A two-phase stepping motor has a stator built from thin sheets, and this is the sheet that ends each stack, where one stack must part from the next and leave a flat face for the front housing. About the motor's axis it surrounds a 35.84 mm rotor with 50 teeth, carries eight coils wound through the bore by a needle that needs 2 mm of way, and receives from the sheet beneath eight round pegs, 1.51 mm across and 0.25 mm high, at 27 mm radius, the first at 22.5°. The body is 56.4 mm square, four M2.5 screws pass at ±15.8, ±25.3 mm, M5 mounting screws with 8.5 mm heads stand on a 47.14 mm square, the housing centres in the 36 mm bore, and 5,000 sheets are needed a year.

The sheet is 0.5 mm M400-50A, stamped in a progressive die. Its eight interlocks are pierced right through at 1.5 mm. They grip the pegs below but raise none above, so the stack ends flat and the next one does not catch on it.

Eight poles, each 5.2 mm wide, carry six teeth at 6.9°. That is slightly finer than the rotor's 7.2°, so the teeth of a pole do not all line up at once. The gaps between them are round, 1.2 mm across, which suits plain punches. Slot mouths of 2.3 mm pass the needle.

A pole's flux splits two ways, so each side of the yoke needs about 2.6 mm of iron; the flats leave 2.7 mm. The corners are notched to 18.8 mm from the axis, with a 4.7 mm inner radius around the 4.25 mm radius of the M5 heads. Holes of 2.9 mm clear the M2.5 screws.

The model, in build123d:

```python
"""Stator end lamination."""

import math
from build123d import *

FRAME = 56.4
NOTCH_AT = 18.8  # from the axis to the walls of the corner notches
NOTCH_R = 4.7
NOTCH_EDGE_R = 1.8
TIE_X, TIE_Y = 15.8, 25.3
TIE_HOLE = 2.9
SHEET = 0.5
PEG_D, PEG_H, PEG_PRESS, STATOR_PEG_R = 1.5, 0.25, 0.01, 27  # interlocks: half-sheared pegs on the sheet beneath, holes right through this one
BORE = 36
POLES, POLE_W = 8, 5.2
POLE_TEETH, POLE_TOOTH_PITCH = 6, 6.9
POLE_GAP_D, GAP_SINK = 1.2, 0.1  # round gaps between the teeth
SHOE_R, YOKE_R = 19.5, 25.5
SLOT_R, SLOT_MOUTH = 1.5, 2.3
POLE_ANGLES = [(k + 0.5) * 360 / POLES for k in range(POLES)]
TIE_PLACES = [(i * TIE_X, j * TIE_Y) for i in (-1, 1) for j in (-1, 1)]
BOTTOM = (Align.CENTER, Align.CENTER, Align.MIN)


def polar(radius, degrees):
    return radius * math.cos(math.radians(degrees)), radius * math.sin(math.radians(degrees))


def frame_outline(z=0, size=FRAME):
    """The square with four notched corners that stack and housings share."""
    with BuildSketch(Plane.XY.offset(z)) as outline:
        Rectangle(size, size)
        with GridLocations(FRAME, FRAME, 2, 2):
            RectangleRounded(FRAME - 2 * NOTCH_AT, FRAME - 2 * NOTCH_AT, NOTCH_R, mode=Mode.SUBTRACT)
        fillet([v for v in outline.vertices() if max(abs(v.X), abs(v.Y)) > size / 2 - 0.01], NOTCH_EDGE_R)
    return outline.sketch


def winding_slot(inset=0, z=0):
    """The slot on +x between two poles, made smaller all round by inset."""
    with BuildSketch(Plane.XY.offset(z)) as slot:
        Circle(YOKE_R - inset)
        Circle(SHOE_R + inset, mode=Mode.SUBTRACT)
        apex = (POLE_W / 2 + inset) / math.sin(math.radians(POLE_ANGLES[0]))
        with Locations((apex, 0)):
            Polygon((0, 0), polar(FRAME, -POLE_ANGLES[0]), polar(FRAME, POLE_ANGLES[0]), align=None, mode=Mode.INTERSECT)
        fillet(slot.vertices(), SLOT_R - inset)
    return slot.sketch


def toothed_bore(bore=BORE):
    """The stator's bore with the gaps between its teeth and the mouths of its slots."""
    gaps = [pole + (k - POLE_TEETH / 2) * POLE_TOOTH_PITCH for pole in POLE_ANGLES for k in range(1, POLE_TEETH)]
    with BuildSketch() as hole:
        Circle(bore / 2)
        with PolarLocations(SHOE_R, POLES):
            Rectangle(3 * (SHOE_R - BORE / 2), SLOT_MOUTH)
        with Locations(*[polar(BORE / 2 + GAP_SINK, a) for a in gaps]):
            Circle(POLE_GAP_D / 2)
    return hole.sketch


def stator_outline():
    with BuildSketch() as outline:
        add(frame_outline())
        add(toothed_bore(), mode=Mode.SUBTRACT)
        with PolarLocations(0, POLES):
            add(winding_slot(), mode=Mode.SUBTRACT)
        with Locations(*TIE_PLACES):
            Circle(TIE_HOLE / 2, mode=Mode.SUBTRACT)
    return outline.sketch


def stator_pegs():
    """In the yoke, behind each pole."""
    return [polar(STATOR_PEG_R, pole) for pole in POLE_ANGLES]


outline = stator_outline()
pegs = stator_pegs()
end = True

with BuildPart() as sheet:
    extrude(outline, amount=SHEET)
    with Locations(*pegs):
        Cylinder(PEG_D / 2, SHEET if end else PEG_H, align=BOTTOM, mode=Mode.SUBTRACT)
        if not end:
            with Locations((0, 0, SHEET)):
                Cylinder((PEG_D + PEG_PRESS) / 2, PEG_H, align=BOTTOM)

result = sheet.part
```
